This part carries a measuring probe, Ø38.1, at a set depth in a water cell. It stands by its own weight in a recess Ø64 and 8.5 mm deep, and is lifted out by hand together with the probe.

Heights count from the recess floor. A slit clamp ring, Ø48 and 6 high, sits with its underside at 6.5. A nut with an M52 × 2 male thread presses on the ring from above. When it first touches, its thread spans 12 to 22.5 and the underside of its flange stands at 26.5; at least 1 mm of travel must remain there. A loose lid with a Ø65 hole surrounds the part up to 14.85.

The user holds this part in one hand and turns the nut with the other, at up to 5 Nm, often with wet fingers. Water reaches 40 °C. Yearly need: 200.

Holding 5 Nm at a radius of 32 mm takes about 156 N of grip, so the whole outside carries a diamond knurl 0.6 mm deep. At Ø63.5 it drops into the recess with 0.5 mm of play.

I turn the part from grey PVC bar, which stands the water and takes a thread of 2 mm pitch well. The height of 24 mm leaves 2.5 mm below the nut's flange.

Inside, a bore of 38.5 lets the probe slide. A seat of Ø48.4, 1 mm deep, centres the ring while the probe is out, and 6.5 mm of floor carries the ring. The M52 × 2 thread begins at 11.5, above a relief of Ø52.5 where the threading tool runs out. The nut's full 10.5 mm of thread engages. A 0.5 mm chamfer at the mouth helps the nut start.

The part in CadQuery (millimetres):

```python
"""Holder."""

from math import pi, radians, tan
import cadquery as cq

HOLDER_D, HOLDER_H, HOLDER_EDGE = 63.5, 24, 0.5
HOLDER_FLOOR, CLAMP_BORE = 7.5, 38.5
SEAT_D, SEAT_DEPTH = 48.4, 1  # centres the ring while the probe is out
CLAMP_THREAD = 52
RELIEF_W = 4
RELIEF_D = 52.5
KNURL_STARTS, KNURL_PITCH, KNURL_DEPTH, KNURL_ROOT, KNURL_ANGLE = 60, 6, 0.6, 0.4, 120  # cut diamond knurl, pitch along the axis
LEAD_IN = 0.5
RING_Z = HOLDER_FLOOR - SEAT_DEPTH


def half_section(*points):
    """The half section of a round piece, from (diameter, z) corners."""
    return cq.Workplane("XZ").polyline([(d / 2, z) for d, z in points]).close()


def knurl_diamond():
    """One tooth of the knurl, standing on the x axis, its foot a little inside the root circle."""
    root = HOLDER_D / 2 - KNURL_DEPTH
    outlines = []
    for rise in (-0.08, KNURL_DEPTH + 0.1):
        high = (KNURL_PITCH - KNURL_ROOT) / 2 - rise * tan(radians(KNURL_ANGLE / 2))
        wide = high / KNURL_PITCH * 2 * pi * root / KNURL_STARTS
        outline = (
            cq.Workplane("YZ", origin=(root + rise, 0, 0))
            .polyline([(wide, 0), (0, high), (-wide, 0), (0, -high)])
            .close()
        )
        outlines.append(outline.val())
    return cq.Solid.makeLoft(outlines, True)


root, relief_top, mouth = HOLDER_D - 2 * KNURL_DEPTH, HOLDER_FLOOR + RELIEF_W, CLAMP_THREAD + 2 * LEAD_IN
diamond = knurl_diamond()
knurl = [
    diamond.moved(cq.Location((0, 0, k * KNURL_PITCH / 2), (0, 0, 1), (2 * start + k + 1) * 180 / KNURL_STARTS))
    for k in range(2 * HOLDER_H // KNURL_PITCH + 1)
    for start in range(KNURL_STARTS)
]
blank = cq.Workplane("XY").circle(root / 2).extrude(HOLDER_H)
envelope = half_section(
    (CLAMP_BORE, 0), (HOLDER_D - 2 * HOLDER_EDGE, 0), (HOLDER_D, HOLDER_EDGE),
    (HOLDER_D, HOLDER_H - HOLDER_EDGE), (HOLDER_D - 2 * HOLDER_EDGE, HOLDER_H), (mouth, HOLDER_H),
    (CLAMP_THREAD, HOLDER_H - LEAD_IN), (CLAMP_THREAD, relief_top), (RELIEF_D, relief_top),
    (RELIEF_D, HOLDER_FLOOR), (SEAT_D, HOLDER_FLOOR), (SEAT_D, RING_Z), (CLAMP_BORE, RING_Z),
).revolve(360, (0, 0, 0), (0, 1, 0))
holder = cq.Workplane(obj=blank.val().fuse(*knurl)).intersect(envelope)

result = holder
```
